In a 400 V kiosk, the neutral from the transformer arrives high up on the switchboard and has to be taken straight down to a horizontal neutral bar near the floor. From the M12 bolt in the neutral bar, the M12 bolt of the transformer's link is 906 mm vertically above; both neighbours are 40 mm wide, have their front faces in one upright plane, and end 20 mm beyond their bolts. The conductor must carry up to 361 A continuously, holds up nothing but itself, and is bolted with conical washers 29 mm across in an enclosed, unheated board; 200 are needed a year.

Both joints lie in one plane, one above the other, so a straight flat bar does the work and no bend is needed. It is laser-cut from aluminium 1350, which for the same section has less than a third of copper's mass.

The section is 40 × 6.35 mm, which gives 361 A / 254 mm² = 1.4 A/mm². The 40 mm width matches both neighbours and leaves about 5 mm of bar outside the 29 mm washers.

The bar is 946 mm long, 20 mm past each hole. Each end therefore covers its neighbour over the full 40 × 40 mm, and the joint carries only 361 A / 1450 mm² = 0.25 A/mm². Bare aluminium grows a hard oxide, so these faces must be brushed and greased before they are bolted.

The two holes are 13.5 mm. Their 1.5 mm of play round an M12 bolt takes up small errors in the height of the two joints.

CAD program (OpenSCAD, mm):

```openscad
// Neutral dropper, drawn lying flat: the bolt in the neutral bar is at x = y = 0, and +y points up the switchboard.

$fn = 96;

SKIN = 2.28;
THICK = 6.35;
HOLE_M12 = 13.5;
SKID = 100;
BEAM_H = 80;
BEAM_W = 40;
BASE_TOP = SKID + BEAM_H;
FLOOR_Z = BASE_TOP + SKIN;
BAR_W = 40;
BAR_T = THICK;
NEUTRAL_Z = 450;
TX_Z = FLOOR_Z + BEAM_W;
FOOT_H = 46;
TANK_H = 920;
TANK_FLOOR = THICK;
TANK_Z = TX_Z + FOOT_H + TANK_FLOOR;
LID_GASKET = 5;
LID_Z = TANK_Z + TANK_H + LID_GASKET;
LID_TOP = LID_Z + THICK;
FLAG_RISE = 150;
LINK_Z = LID_TOP + FLAG_RISE;

eps = 0.01;

module rectangle(u0, u1, v0, v1, r) {
    offset(r = r)
        offset(delta = -r)
            translate([u0, v0])
                square([u1 - u0, v1 - v0]);
}

wide = BAR_W;
t = BAR_T;
y0 = -20;
y1 = LINK_Z - NEUTRAL_Z + 20;
drilled = [[0, HOLE_M12], [LINK_Z - NEUTRAL_Z, HOLE_M12]];

difference() {
    linear_extrude(height = t)
        rectangle(-wide / 2, wide / 2, y0, y1, 3);
    for (hole = drilled)
        translate([0, hole[0], -eps])
            cylinder(d = hole[1], h = t + 2 * eps);
}
```
